A spring-applied brake is released by a coil in a steel pot. This part holds that coil and insulates it.

The pot's ring-shaped space is 23 mm inside, 38.5 mm outside and 12 mm deep from the pole face. An armature closes on that face, so nothing may stand above it. At the top of the pot an 8 mm wide way is cut through the outer pole, 10.5 mm deep from the face and open to it. Both coil ends leave there, and their soldered joints need cover from the armature's side. From 21 mm off the axis outward the armature is notched above the way, and the motor's phase cables pass there, so the cover must end at 21 mm.

The coil is 1,490 turns of 0.19 mm enamelled wire, 6.5 W, and reaches about 100 °C. It is wound before it goes into the pot, and resin then fixes it. Volume is 50,000 a year.

Winding room decides this part, so every wall is thin. I mould it in flame-retardant nylon 6, which fills 0.6 mm walls.

It is 38.1 mm across and 11.7 mm high, so it drops into the pot and stays 0.3 mm below the pole face. The barrel is 24.6 mm across. The flanges are 0.6 mm at the rim and 0.75 mm at the barrel, a taper that lets the mould's two slides draw out. That leaves 10.2 by about 6.65 mm for wire: 68 mm² over 1,490 turns is a square 0.21 mm across for each, so the wire must be laid neatly.

A tab 7.6 mm wide reaches into the 8 mm way. It sets the bobbin's angle and covers the soldered joints. A 1.2 mm slit through flange and tab lets the inner end of the winding out. The gate sits on the tab's end, which touches nothing.

CAD program (FreeCAD, mm):

```python
"""Brake bobbin. A tab clocks it in the cable way and covers the soldered joints; a slit lets the winding's start out.
z = 0 is the pot's floor, 12 mm below the pole face; z points to the armature, and y to the cable way"""

import FreeCAD as App
import Part
from FreeCAD import Vector

POLE_D, WINDOW_D, WINDOW_DEPTH = 23, 38.5, 12
BOBBIN_D, BOBBIN_H, BOBBIN_WALL, BOBBIN_ROOT = WINDOW_D - 0.4, WINDOW_DEPTH - 0.3, 0.6, 0.75
WAY_W = 8
WAY_FLOOR = 21


def half_section(corners):
    """The sketch of a turned shape."""
    points = [Vector(r, 0, z) for r, z in corners]
    return Part.Face(Part.makePolygon(points + points[:1]))


BOBBIN_BORE = POLE_D + 0.2
BARREL_D = BOBBIN_BORE + 0.2 + 2 * BOBBIN_WALL

bore, barrel, rim = BOBBIN_BORE / 2, BARREL_D / 2, BOBBIN_D / 2
section = half_section([(bore + 0.1, 0), (rim, 0), (rim, BOBBIN_WALL), (barrel, BOBBIN_ROOT), (barrel, BOBBIN_H - BOBBIN_ROOT),
                        (rim, BOBBIN_H - BOBBIN_WALL), (rim, BOBBIN_H), (bore, BOBBIN_H)])
bobbin = section.revolve(Vector(0, 0, 0), Vector(0, 0, 1), 360)

tab_w = WAY_W - 0.4
tab = Part.makeBox(tab_w, WAY_FLOOR - rim + 1, BOBBIN_WALL,
                   Vector(-tab_w / 2, rim - 1, BOBBIN_H - BOBBIN_WALL))
slit = Part.makeBox(1.2, rim, 2 * BOBBIN_ROOT,
                    Vector(-0.6, barrel + 0.4, BOBBIN_H - 2 * BOBBIN_ROOT))
bobbin = bobbin.fuse(tab).removeSplitter().cut(slit)

result = bobbin
Part.show(result)
```
